- Carries a robot arm's waist gearbox on a travelling carriage. Datum: centre of the mounting face.
- Carriage: 660 mm square seat; eight M24 bolts at (±290, ±235) and (±235, ±290); two 20 mm pins at (0, ±295).
- Gearbox: its output face is 188 mm up, with a 380 mm nose and twelve M16 threads on a 320 mm circle. The screws come from below.
- A cable pipe, 100 mm outside, stands on the axis.
- Connector panel: 292 × 100 mm, upright, 320 mm behind the axis and centred 77 mm up. Parts behind it fill 250 × 72 mm.
- A battery case sits on one side wall, with screws 166 mm apart, 86 mm up.
- An earth wire's lug needs an upright M8 thread, 140 mm up, 284 mm behind the axis and 40 mm to the right, seen from behind.
- Loads: about 17 kN m overturning and 12 kN m peak twist.
- Indoors, dusty. 40 a year.

This piece must be stiff, hollow for cables and open at the back. One sand casting in iron does all three and damps vibration; a welded box would need many seams around the bolts.

The foot is 640 mm square and 38 mm thick. Above it stands an eight-sided plinth with 16 mm walls. Its cut corners leave the M24 heads free. A round neck, 460 mm outside and 420 mm inside, carries the gearbox. At 17 kN m the neck sees only 17 × 10⁶ / 2.9 × 10⁶ = 6 MPa, so stiffness and sound casting set the walls.

The neck's top is 38 mm thick, spot-faced to 35 mm under the M16 heads. A 5 mm deep recess centres the gearbox's nose, and a 100 mm bore holds the pipe.

The connector window, 256 × 76 mm, weakens the back wall. An 18 mm rib on each side of it carries the roof there. Mounting face, gearbox seat, panel face and holes are machined.

The part in CadQuery (millimetres):

```python
"""Base."""

import cadquery as cq

LEAD = 0.5  # lead-in chamfer of seats and shaft ends
BASE_SIDE, BASE_FLANGE, PLINTH_CORNER, PLINTH_H, BASE_WALL, BASE_ROOF, NECK_D = 640, 38, 160, 140, 16, 24, 460
BASE_EARTH = (-284, -40)
BASE_BOLTS = [(i * u, j * v) for u, v in ((290, 235), (235, 290)) for i in (1, -1) for j in (1, -1)]
BASE_TOP = 188
NOSE_D = 380  # nose of the J1 reducer
PANEL_Z = 77
PANEL = (-BASE_SIDE / 2, 0, PANEL_Z)  # connector panel
PANEL_SIZE = (292, 100)
PANEL_WINDOW = (256, 76)
WINDOW_RIB_T, WINDOW_RIB = 18, [(-305, 0), (-285, 0), (-285, 10), (-170, PLINTH_H - BASE_ROOF + 4), (-305, PLINTH_H - BASE_ROOF + 4)]  # carries the roof at each side of the window
BATTERY = (0, BASE_SIDE / 2 - 5, 86)  # keeps the encoders' turn counts
PIPE_D = 100
PIPE_Z = 145


def octagon(side, corner):
    a, b = side / 2, side / 2 - corner
    return [(a, -b), (a, b), (b, a), (-b, a), (-a, b), (-a, -b), (-b, -a), (b, -a)]


def plinth(side, corner, height):
    """An octagonal block with round corners and a round upper rim."""
    return (
        cq.Workplane("XY")
        .polyline(octagon(side, corner)).close()
        .extrude(height)
        .edges("|Z").fillet(16)
        .faces(">Z").edges().fillet(8)
    )


def turned(profile):
    """A profile of (radius, z), revolved about z."""
    return cq.Workplane("XZ").polyline(profile).close().revolve(360, (0, 0, 0), (0, 1, 0))


# flange, plinth, neck and panel face
flange = (
    cq.Workplane("XY")
    .box(BASE_SIDE, BASE_SIDE, BASE_FLANGE, centered=(True, True, False))
    .edges("|Z").fillet(50)
    .faces(">Z").edges().fillet(4)
)
neck = turned([
    (0, PLINTH_H - 5), (NECK_D / 2 + 25, PLINTH_H - 5), (NECK_D / 2, PLINTH_H + 15),
    (NECK_D / 2, BASE_TOP + 5), (0, BASE_TOP + 5),
]).edges(cq.selectors.NearestToPointSelector((0, 0, PLINTH_H + 15))).fillet(20)
panel = (
    cq.Workplane("YZ", origin=PANEL)
    .rect(PANEL_SIZE[0] + 4, PANEL_SIZE[1] + 4)
    .extrude(12)
    .edges("|X").fillet(8)
)
body = flange.union(plinth(BASE_SIDE - 10, PLINTH_CORNER, PLINTH_H)).union(neck).union(panel)

# hollow inside
body = body.cut(plinth(BASE_SIDE - 10 - 2 * BASE_WALL, PLINTH_CORNER - 9, PLINTH_H - BASE_ROOF))
body = body.cut(
    cq.Workplane("XY").circle(NECK_D / 2 - 20).extrude(PIPE_Z + 5).faces(">Z").edges().fillet(10)
)

# bosses of the pins
body = body.union(
    cq.Workplane("XY").pushPoints([(0, 295), (0, -295)]).circle(22).extrude(BASE_FLANGE - 4)
)

# window ribs, rounded where they meet the wall and the roof
roof_z = PLINTH_H - BASE_ROOF
for s in (1, -1):
    y0 = s * PANEL_WINDOW[0] / 2
    y1 = y0 + s * WINDOW_RIB_T
    rib = (
        cq.Workplane("XZ", origin=(0, y0, 0))
        .polyline(WINDOW_RIB).close()
        .extrude(-s * WINDOW_RIB_T)
    )
    on_wall = cq.selectors.BoxSelector((-300, y0 - s, 1), (-295, y1 + s, roof_z + 1))
    on_roof = cq.selectors.BoxSelector((-300, y0 - s, roof_z - 9), (-172, y1 + s, roof_z + 1))
    body = body.union(rib).edges(on_wall + on_roof).fillet(5)

body = body.cut(
    cq.Workplane("YZ", origin=PANEL).rect(*PANEL_WINDOW).extrude(30).edges("|X").fillet(5)
)
# vent and core hole
body = body.cut(cq.Workplane("YZ", origin=(BASE_SIDE / 2 - 30, 0, 70)).circle(23).extrude(30))

# seats of the reducer's nose and the pipe
body = body.cut(turned([
    (0, PIPE_Z), (65, PIPE_Z), (65, PIPE_Z + 8), (PIPE_D / 2, PIPE_Z + 8),
    (PIPE_D / 2, BASE_TOP - LEAD), (PIPE_D / 2 + LEAD, BASE_TOP), (NOSE_D / 2, BASE_TOP),
    (NOSE_D / 2, BASE_TOP + 5 - LEAD), (NOSE_D / 2 + LEAD, BASE_TOP + 5), (0, BASE_TOP + 5),
]))

# tooling holes
body = (
    body.copyWorkplane(cq.Workplane("XY", origin=(0, 0, BASE_FLANGE)))
    .rarray(570, 570, 2, 2).hole(6.6)
)

# base bolts, M24
body = (
    body.copyWorkplane(cq.Workplane("XY", origin=(0, 0, 39)))
    .pushPoints(BASE_BOLTS).cboreHole(25, 46, 4)
)

# base pins
body = (
    body.copyWorkplane(cq.Workplane("YX"))
    .pushPoints([(295, 0), (-295, 0)]).hole(20, 24)
)

# output screws of the reducer, M16, from below
body = (
    body.copyWorkplane(cq.Workplane("YX", origin=(0, 0, BASE_TOP - 39)))
    .polarArray(160, 15, 360, 12).cboreHole(17.5, 26, 4)
)

# panel screws, M6; the core hole goes deeper
body = (
    body.copyWorkplane(cq.Workplane("ZY", origin=PANEL))
    .rarray(70, 276, 2, 2).hole(6, 13)
    .rarray(70, 276, 2, 2).hole(5, 15)
)

# battery screws, M6, and cable hole
body = (
    body.copyWorkplane(cq.Workplane("ZX", origin=BATTERY))
    .pushPoints([(0, 83), (0, -83)]).hole(6, BASE_WALL + 1)
    .pushPoints([(0, 0)]).hole(12, BASE_WALL + 1)
)

# earth screw, M8
body = (
    body.copyWorkplane(cq.Workplane("XY", origin=(0, 0, PLINTH_H)))
    .pushPoints([BASE_EARTH]).hole(8, 13.5)
    .pushPoints([BASE_EARTH]).hole(6.75, 16)
)

result = body
```
